- The lowest length of a toothed track up a sectional mast; a carriage's pinion climbs it and runs on to the next length.
- Pinion: module 1.5, 42 teeth, 20 degrees, face 10 wide.
- Datum: the mast joint at the upper end, which falls in the middle of a tooth gap.
- Seat: the mast's flat face, with a keel whose milled flank backs the part 20.5 behind the pitch line.
- Two M4 threads in the mast, 20.2 and 220.2 below the joint, 15.5 behind the pitch line.
- Tooth pitch must be adjustable across the joint at assembly, and the two lengths must never touch.
- Tooth force: 380 N peak, both ways.
- Dusty rooms, little grease.
- 100 a year.

The pinion fixes the teeth; what remains is how the bar sits and how it ends. Bright C45 flat bar, 22 × 10 mm, is sawn, drilled, milled with a module 1.5 rack cutter and blackened. A tooth sees about 380 / (10 × 1.5 × 0.48) = 53 MPa, so it needs no hardening for strength.

The length is 51 pitches, 240.3 mm, which leaves 20 mm beyond each screw. Each end is then cut 0.4 mm short. The cut still falls in the root of a gap, and two sawn ends stay 0.8 mm apart.

The holes are 4.8 mm for M4 screws. That gives 0.4 mm of shift either way, enough to set the pitch with a gauge rack before tightening.

The bar's back rests on the keel, so the pinion's separating force of 380 × tan 20° = 138 N presses it home. Along the mast, two screws at about 3 kN hold 0.15 × 6,000 = 900 N by friction.

CAD program (CadQuery, mm):

```python
"""Foot rack. Its pitch line is the Z axis, and it ends just short of the middle of a gap, so that its sawn end never meets the next length.

Z points up the mast from the lower end, so the mast joint lies at z = 240.3; the mast's face is at x = 0, and the teeth point to -Y.
"""

import math
import cadquery as cq

HALF = 15
RACK_W, RACK_T, RACK_TEETH, RACK_TIP_Y, RACK_SCREW_PITCH = 22, 10, 51, -32, 200
RACK_END_GAP, RACK_HOLE_D = 0.4, 4.8  # room to set the pitch across a joint; ISO 273 coarse
MODULE = 1.5
PRESSURE_ANGLE = 20
TOOTH_PITCH = MODULE * math.pi


def row(count, pitch, middle=0):
    return [middle + pitch * (k - (count - 1) / 2) for k in range(count)]


long, slope = RACK_TEETH * TOOTH_PITCH, math.tan(math.radians(PRESSURE_ANGLE))
rack_holes = [(-HALF - RACK_TIP_Y - MODULE, z) for z in row(math.ceil(long / RACK_SCREW_PITCH), RACK_SCREW_PITCH, long / 2)]

tip, root = TOOTH_PITCH / 4 - MODULE * slope, TOOTH_PITCH / 4 + 1.25 * MODULE * slope
tooth = [(1.25 * MODULE, -root), (-MODULE, -tip), (-MODULE, tip), (1.25 * MODULE, root)]
teeth = [(y, z + dz) for z in row(RACK_TEETH, TOOTH_PITCH, long / 2) for y, dz in tooth]
start, end = RACK_END_GAP, long - RACK_END_GAP

rack = (
    cq.Workplane("YZ")
    .polyline([(RACK_W - MODULE, start), (1.25 * MODULE, start), *teeth, (1.25 * MODULE, end), (RACK_W - MODULE, end)])
    .close()
    .extrude(-RACK_T)
    .pushPoints(rack_holes)
    .circle(RACK_HOLE_D / 2)
    .cutBlind(-RACK_T)
)

result = rack
```
